A draw-wire sensor on a truck's mast measures fork height. Its wire needs an anchor on the load backrest, which travels 540 mm up and down with the forks.

- Backrest: a steel flat, 10 thick, whose rear edge faces the mast.
- The wire hangs plumb, 50 mm behind that edge. Its end has an M6 fitting that goes through from below.
- The mast's side face is parallel to the wire's path and 30 mm beside it. Nothing may touch it at any height.
- The wire pulls down with about 10 N. A hand may lean on the anchor with 200 N.
- The anchor must not turn or shift, since that would falsify the height.
- Indoors, painted.
- Needed: 150 a year.

To hold its place for good, the anchor is a plain tongue welded to the backrest's rear edge. It is laser-cut from 6 mm S235, thinner than the 10 mm edge, so there is room for a weld above and below.

The tongue is 62 long. Its 6.6 hole lies 50 from the root, on the wire's plumb line, with 8.7 mm of steel beyond it. It is 24 wide, so its side stays 18 mm from the mast through the whole travel.

The wire's 10 N is nothing to it; a leaning hand decides. With 200 N at 50 mm the root sees 10 N m on a section of 24 x 6, or 69 MPa. The two outer corners have R10, because they move past people's sleeves and cables.

The part in CadQuery (millimetres):

```python
"""Wire tab.

x runs toward the mast from 55 in front of the backrest's rear edge, so the root lies at x = 55; the top face lies on z = 0.
"""

import cadquery as cq

WIRE_X = 105
HEEL = 10
HOOP_W = 45

tab = (
    cq.Workplane("XY", origin=(HEEL + HOOP_W, 0, -6))
    .box(WIRE_X + 12 - (HEEL + HOOP_W), 24, 6, centered=(False, True, False))
    .edges("|Z and >X")
    .fillet(10)
    .faces(">Z")
    .workplane(origin=(WIRE_X, 0, 0))
    .hole(6.6)
)

result = tab
```
